Background: this part carries a 4.5 kg diaphragm pump on its stand and feeds liquid to its two chambers. Datum: centre of the part on its main passage; x across the pump, y rearward, z up; mm.

Requirements:
- Chamber joints at x ±101.5, z +18, facing up. Each has two M6 screws from below at y ±23. A seat ring with a 27 diameter foot and a 29.5 × 2 O-ring bear on each face.
- Stand surface at z −45, with M8 bolts at x ±56, y ±44. The rear two must stay in the stand when the pump is taken off.
- Three 1/2 NPT inside ports: front at y −40, right end at x 138, bottom at z −42.5. Front and bottom also take 1 inch NPT fittings outside.
- Liquid at up to 0.7 bar, with 8 mm solids.
- 4,000 a year.

Passage, ports and feet go into one die casting of aluminium A380, so the feet need no screws of their own.

A single core from the right end forms the main passage. It tapers from 17.5 to 13 mm and stops short of the left end, so no plug is needed there. Pins from above open the two risers, 25 mm across at the joint, which leaves a land for the seat ring and O-ring.

Each foot is a pad 100 mm long with ribs up to the tube. Its 9 mm slots open at the front and back ends. With the front bolts out, the pump slides forward off the rear ones, once these are slackened.

Joint faces, screw seats and the three inside pipe threads are machined. The two outside 1 inch threads are cast, because the feet would swing through a lathe tool. Their crests are blunter than cut ones, so their seal has to be tested.

The part in FreeCAD (millimetres):

```python
"""Suction manifold."""

import FreeCAD as App
import Part
from FreeCAD import Vector
from math import asin, atan, cos, degrees, radians, sin, tan

STOCK, DRAFT, WALL, RIB = 0.5, 1.5, 4, 3
M6_CLEAR = 6.6
SEAT_D = 17
NPT_HALF = (1.814, 19.77, 9, -1)
NPT_ONE = (2.209, 30.83, 8, 1)
NPT_TAPER, NPT_HEIGHT, NPT_FLAT = 1 / 32, 0.745, 0.07  # the taper is that of the radius; height and flats are in pitches
SUCTION_Z = 45
LOWER_JOINT_Z = 63
VALVE_X, PAD_R, EAR_R, EAR_Y = 101.5, 20, 9, 23
TUBE_R, TUBE_END = 13.75, 138
BOSS_R, UPRIGHT_BOSS, FRONT_BOSS, BOSS_THREAD = 16.8, 42.5, 40, NPT_ONE[0] * NPT_ONE[2]
GUSSET_X, GUSSET_H = 29, 21
SUCTION_SEAT = 1
FOOT_X, FOOT_W, FOOT_L, FOOT_T, FOOT_SLOT, FOOT_HOLES = 56, 24, 100, 4, 9, 88
WEB_FLARE, FOOT_RIB_Y, POST_R, EJECTOR_X, EJECTOR_Z = 13, 29, 3.7, (-7.7, 11.5), 20
PAD_CORES = [(x * 8, y * 18.9) for x in (-1, 1) for y in (-1, 1)]  # keep the solid ears' walls even
PORT_CORE_R = 8.75
BLIND_R = 6.5
PORT_DEPTH = 22.5
RISER_R = 12.5
EARS = [(0, -EAR_Y), (0, EAR_Y)]
X, Y, Z = Vector(1, 0, 0), Vector(0, 1, 0), Vector(0, 0, 1)


def corner_ways(points, i):
    """Unit vectors along a corner's two sides, and the way to the point that is 1 from both."""
    u = (points[i - 1] - points[i]).normalize()
    v = (points[(i + 1) % len(points)] - points[i]).normalize()
    return u, v, (u + v) * (1 / u.cross(v).Length)


def outline(*corners, x=X, y=Z):
    """A polygon; a third number rounds that corner."""
    points = [x * c[0] + y * c[1] for c in corners]
    stops = []
    for i, corner in enumerate(corners):
        point = points[i]
        if len(corner) > 2:
            r = corner[2]
            u, v, inward = corner_ways(points, i)
            reach = r * inward.dot(u)
            middle = point + inward * (r - r / inward.Length)
            stops.append((point + u * reach, middle, point + v * reach))
        else:
            stops.append((point,))
    edges = []
    for here, following in zip(stops, stops[1:] + stops[:1]):
        if len(here) == 3:
            edges.append(Part.Arc(*here).toShape())
        edges.append(Part.LineSegment(here[-1], following[0]).toShape())
    return Part.Wire(edges)


def rectangle(width, height):
    """The corners of a centred rectangle."""
    w, h = width / 2, height / 2
    return [(-w, -h), (w, -h), (w, h), (-w, h)]


def slab(wire, reach):
    """Extrudes an outline both ways."""
    return Part.Face(wire.translated(reach * -1)).extrude(reach * 2)


def drafted(depth, angle, *corners):
    """Extrudes an XZ outline toward -y, narrowing by an angle."""
    inset = depth * tan(radians(angle))
    points = [Vector(c[0], 0, c[1]) for c in corners]
    far = []
    for i, corner in enumerate(corners):
        point = points[i] + corner_ways(points, i)[2] * inset
        far.append((point.x, point.z, *[r - inset for r in corner[2:]]))
    return Part.makeLoft([outline(*corners), outline(*far).translated(Vector(0, -depth, 0))], True, True)


def frame(origin, x, normal):
    """The placement of a plane."""
    return App.Placement(origin, App.Rotation(x, normal.cross(x), normal, "ZXY"))


def place(body, plane):
    """Moves a body from the XY plane to another plane."""
    moved = body.copy()
    moved.Placement = plane.multiply(body.Placement)
    return moved


def turned(*corners, on=App.Placement()):
    """Revolves (radius, height) corners about a plane's z."""
    return place(Part.Face(outline(*corners)).revolve(Vector(0, 0, 0), Z, 360), on)


def pin(r, depth, angle, on=App.Placement()):
    """A core pin that narrows from the stock above a plane to a depth below it."""
    return turned((0, STOCK), (r, STOCK), (r - depth * tan(radians(angle)), -depth), (0, -depth), on=on)


def blend(body, tool, r):
    """Joins two bodies and rounds the edges where they meet."""
    old = Part.makeCompound(body.Edges + tool.Edges)
    joined = body.fuse(tool).removeSplitter()
    edges = []
    for edge in joined.Edges:
        middle = edge.valueAt(edge.getParameterByLength(edge.Length / 2))
        if old.distToShape(Part.Vertex(middle))[0] > 1e-3:
            edges.append(edge)
    return joined.makeFillet(r, edges)


def npt_radius(npt, z, crest):
    """The radius of a pipe thread's crests (1) or roots (-1) at z, which is 0 at its face."""
    pitch, d, _, way = npt
    return d / 2 + way * (crest * NPT_HEIGHT * pitch / 2 - z * NPT_TAPER)


def npt_groove(npt):
    pitch, _, turns, way = npt
    z, flank, halves = -turns * pitch, (NPT_HEIGHT + 0.04) * pitch, 2 * turns + 2
    length, taper = pitch - z, atan(NPT_TAPER)
    # The helix widens as it climbs, so an outside thread starts at its top and is turned over
    if way > 0:
        z += length * cos(taper)
    root = npt_radius(npt, z, -1)
    side = [(root + way * run, NPT_FLAT * pitch / 2 + run * tan(radians(30))) for run in (0, flank)]
    section = outline(*side, *[(r, -w) for r, w in side[::-1]])
    helix = Part.makeHelix(pitch, length, root, degrees(taper)).Edges[0]
    first, last = helix.ParameterRange
    ends = [first, *[helix.getParameterByLength(helix.Length * k / halves) for k in range(1, halves)], last]
    path = Part.Wire([helix.Curve.toShape(a, b) for a, b in zip(ends, ends[1:])])
    groove = path.makePipeShell([section], True, True)
    if way > 0:
        groove.rotate(Vector(0, 0, 0), X, 180)
    return groove.translated(Vector(0, 0, z))


def npt_crests(npt, depth, chamfer=45):
    """A pipe thread's chamfer and cone."""
    way, lead = npt[3], (NPT_HEIGHT * npt[0] + 0.25) / tan(radians(chamfer))
    return [(npt_radius(npt, 0, -1) - way * 0.25, 0), (npt_radius(npt, -lead, 1), -lead), (npt_radius(npt, -depth, 1), -depth)]


def pipe_port(npt, depth):
    """What is cut away for an inside pipe thread."""
    return turned((0, 0), *npt_crests(npt, depth), (0, -depth)).fuse(npt_groove(npt))


# The upright, front and end port
upright = frame(Vector(0, 0, -UPRIGHT_BOSS), Vector(0, -1, 0), Vector(0, 0, -1))
front = frame(Vector(0, -FRONT_BOSS, 0), Vector(0, 0, 1), Vector(0, -1, 0))
end = frame(Vector(TUBE_END, 0, 0), Vector(0, 0, 1), Vector(1, 0, 0))

# Heights of the joint faces and of the screw seats
joint, seat = LOWER_JOINT_Z - SUCTION_Z, SUCTION_SEAT
height = joint - seat


def manifold_cores():
    # The passages along the tube, in the two bosses and in the valve housings
    reach = TUBE_END + VALVE_X + BLIND_R + 1
    tube = turned((0, 0), (PORT_CORE_R, 0), (BLIND_R, -reach, 4), (0, -reach), on=end)
    upright_pin = turned(
        (0, STOCK), (PORT_CORE_R, STOCK), (PORT_CORE_R - 0.45, -UPRIGHT_BOSS - 5, 3), (0, -UPRIGHT_BOSS - 5), on=upright
    )
    front_pin = pin(PORT_CORE_R, FRONT_BOSS + 3, 0.6, front)
    riser = turned(
        (0, STOCK),
        (RISER_R, STOCK),
        (RISER_R - 0.4, WALL - height),
        (RISER_R - 4, 1 - height),
        (RISER_R - 4.2, -joint - 1),
        (0, -joint - 1),
    )
    pins = [pin(M6_CLEAR / 2 + 0.7, height + 2, 1).translated(Vector(x, y, 0)) for x, y in EARS]
    pins += [pin(2.4, 0.75 * height, 0.8).translated(Vector(x, y, 0)) for x, y in PAD_CORES]
    pocket = Part.makeCompound([riser, *pins])
    pockets = [pocket.translated(Vector(x, 0, joint)) for x in (-VALVE_X, VALVE_X)]
    return [tube, upright_pin, front_pin, *pockets]


def foot():
    """One foot of the suction manifold, flared toward +x."""
    floor, half = -SUCTION_Z, FOOT_W / 2
    top = 3 - TUBE_R
    plate = drafted(
        FOOT_L / 2,
        0.75,
        (-half, floor - 2),
        (half, floor - 2),
        (half, floor + FOOT_T + 0.7, 1.5),
        (-half, floor + FOOT_T + 0.7, 1.5),
    ).cut(Part.makeBox(2 * FOOT_L, 2 * FOOT_L, FOOT_T, Vector(-FOOT_L, -FOOT_L, floor - FOOT_T)))
    rib = slab(
        outline((0, floor + 2), (-FOOT_RIB_Y, floor + 2), (1 - TUBE_R, -1), (0, -1), x=Y), X * RIB
    ).common(drafted(FOOT_L / 2, DRAFT, *rectangle(RIB + 0.7, FOOT_L)))

    # The web is a straight wall and a flare that leans out of it above the plate
    lean = (WEB_FLARE + 0.5) / (top - floor - FOOT_T - 1)
    wall = drafted(
        WALL / 2, DRAFT, (0.5 - half, floor + 2), (half - 0.5, floor + 2), (half - 0.5, top), (0.5 - half, top)
    )
    flare = drafted(
        WALL / 2,
        DRAFT,
        (0, floor + 2),
        (half - 0.5 - lean * (FOOT_T - 1), floor + 2),
        (half + WEB_FLARE, top),
        (0, top),
    )
    pads = [
        Part.makeCylinder(3, 0.4, Vector(x, 0.2 - WALL / 2, floor + EJECTOR_Z), Vector(0, -1, 0)) for x in EJECTOR_X
    ]  # ejector pads
    slot = Part.Face(
        outline(
            (-FOOT_SLOT / 2 - 0.2, -FOOT_L / 2),
            (FOOT_SLOT / 2 + 0.2, -FOOT_L / 2),
            *[(x * FOOT_SLOT / 2, (FOOT_SLOT - FOOT_HOLES) / 2, 4.4) for x in (1, -1)],
            y=Y,
        ).translated(Vector(0, 0, floor))
    ).extrude(Vector(0, 0, FOOT_T + 1))
    post = Part.makeCylinder(POST_R, top - floor - 2, Vector(0, 0, floor + 2))

    side = blend(plate, rib, 1.2).fuse(wall.fuse(flare))
    for pad in pads:
        side = side.fuse(pad)
    side = side.cut(slot)
    return side.fuse(side.mirror(Vector(0, 0, 0), Y)).removeSplitter().fuse(post)


def valve_housing():
    """A valve housing with two ears, its joint face up."""
    lean = asin((PAD_R - EAR_R) / EAR_Y)
    nose, tip = PAD_R / cos(lean), EAR_Y + EAR_R / sin(lean)
    crown = slab(
        outline(
            (-40, joint + 1), (40, joint + 1), (40, seat - 0.1), (0, seat - 0.8, 200), (-40, seat - 0.1), x=Y
        ),
        X * (PAD_R + 1),
    )
    rim = outline((nose, 0, PAD_R), (0, tip, EAR_R), (-nose, 0, PAD_R), (0, -tip, EAR_R), y=Y)
    housing = (
        Part.Face(rim.translated(Vector(0, 0, joint + STOCK))).extrude(Vector(0, 0, -height - 3)).common(crown)
    )
    edges = [e for e in housing.Edges if abs(e.CenterOfMass.z - seat) < 1 and e.BoundBox.YLength > 0.1]
    return housing.makeFillet(1, edges)


def cast_thread():
    # The feet and ears would swing through a lathe tool's place, and there is no thread mill,
    # so both outside 1 inch NPT threads are cast, with blunter crests and starts
    crests = [(r - 0.1, z) for r, z in npt_crests(NPT_ONE, BOSS_THREAD, 30)]
    return turned((0, 0), *crests, (0, -BOSS_THREAD)).cut(npt_groove(NPT_ONE))


def manifold_casting():
    length = TUBE_END + VALVE_X + TUBE_R
    tube = turned((0, 0), (TUBE_R, 0, 1), (TUBE_R, -length, TUBE_R - 0.5), (0, -length), on=end)
    bosses = turned(
        (0, -BOSS_THREAD),
        (BOSS_R, -BOSS_THREAD),
        (BOSS_R + 0.6, 1 - FRONT_BOSS - BOSS_R, BOSS_R - 1),
        (0, 1 - FRONT_BOSS - BOSS_R),
        on=front,
    ).fuse(
        turned(
            (0, -BOSS_THREAD),
            (BOSS_R, -BOSS_THREAD),
            (BOSS_R, -UPRIGHT_BOSS - 12, 12),
            (0, -UPRIGHT_BOSS - 12),
            on=upright,
        )
    )
    housing = valve_housing()
    housings = Part.makeCompound([housing.translated(Vector(x, 0, 0)) for x in (-VALVE_X, VALVE_X)])
    body = blend(blend(tube, bosses, 2), housings, 1.5)

    gusset = [(BOSS_R - 3, -9), (GUSSET_X + 3, -9), (BOSS_R - 1, -GUSSET_H - 1), (BOSS_R - 3, -GUSSET_H - 1)]
    upright_rib = slab(outline(*gusset), Y * (RIB / 2))
    upright_rib = upright_rib.makeFillet(1, upright_rib.Edges)
    front_rib = slab(outline(*gusset, y=Y), Z * RIB).common(
        drafted(FOOT_L / 2, DRAFT, *rectangle(FOOT_L, RIB + 1.5))
    )
    front_rib = front_rib.makeFillet(1, front_rib.Edges)
    ribs = upright_rib.fuse(front_rib).fuse(foot().translated(Vector(FOOT_X, 0, 0)))

    thread = cast_thread()
    for piece in (ribs, ribs.mirror(Vector(0, 0, 0), X), place(thread, front), place(thread, upright)):
        body = body.fuse(piece)
    for core in manifold_cores():
        body = body.cut(core)
    return body


part = manifold_casting()
port = pipe_port(NPT_HALF, PORT_DEPTH)
for plane in (upright, front, end):
    part = part.cut(place(port, plane))  # 1/2 NPT

for x in (-VALVE_X, VALVE_X):
    joint_face = Part.makeCylinder(EAR_Y + EAR_R + 1, 2 * STOCK, Vector(x, 0, joint))
    part = part.cut(joint_face)
    for _, y in EARS:
        screw_seat = Part.makeCylinder(SEAT_D / 2, 10, Vector(x, y, seat - 10))
        part = part.cut(screw_seat)

result = part
Part.show(result)
```
